Two rock shafts in a vehicle's lift must turn together. On each side a tie joins the upper eyes of their levers, so we need 400 a year.

The eyes' pins are 320 mm apart and parallel. Each pin has a 15 mm journal that stands 12 mm out from the lever's face and ends in a 22 mm head. On it runs a flanged composite bush: 17 mm outside, 8 mm long under its flange, flange 23 x 1 mm against the lever. The bushes are pressed into the tie.

The front lever pushes the rear one, so the tie is in compression: 2.1 kN as a rule, and 4.2 kN if play leaves all of it to one side. The levers swing 47°, slowly, indoors and without lubrication.

A pushed bar of this length is sized by buckling, not by stress. The pin leaves 12 − 1 = 11 mm for the tie, so I take 10 mm plate and keep 1 mm of side play. That also holds the bush over its full 8 mm.

With a 20 mm wide shank, the weak-way second moment is 20 x 10³ / 12 = 1,667 mm⁴. The buckling load is π² x 210,000 x 1,667 / 320² = 34 kN, eight times the worst push. At 6 mm thickness it would be about 7 kN, and the bush would stick out.

S355 plate is laser-cut to outline, and the two 17 mm seats are reamed afterwards, as a cut edge is too rough for a pressed bush. The eyes have a 15 mm radius, which leaves 6.5 mm round the bush, and run into the shank with 10 mm fillets. A 0.5 mm chamfer on one face leads the bushes in.

CAD program (build123d, mm):

```python
"""Tie."""

from build123d import *

LEAD_IN = 0.5
LUG_Y = 160
EYE_R = 15
LINK_T, LINK_W, LINK_BUSH = 10, 20, (15, 17, 9, 23, 1)


def holes(spots, d):
    """Round holes in the sketch that is open."""
    with Locations(*spots):
        Circle(d / 2, mode=Mode.SUBTRACT)


def rims(builder, *wanted):
    """The round edges of these diameters and heights."""
    return [e for e in builder.edges().filter_by(GeomType.CIRCLE) if any(abs(2 * e.radius - d) < 0.005 and abs(e.arc_center.Z - z) < 0.005 for d, z in wanted)]


length = 2 * LUG_Y
eye_r = EYE_R
bore = LINK_BUSH[1]
width = LINK_W
thickness = LINK_T

with BuildPart() as link:
    with BuildSketch() as outline:
        with Locations((0, 0), (length, 0)):
            Circle(eye_r)
        Rectangle(length, width, align=(Align.MIN, Align.CENTER))
        fillet([v for v in outline.vertices() if abs(abs(v.Y) - width / 2) < 0.01], 10)
        holes([(0, 0), (length, 0)], bore)
    extrude(amount=thickness)
    chamfer(rims(link, (bore, thickness)), LEAD_IN)

result = link.part
```
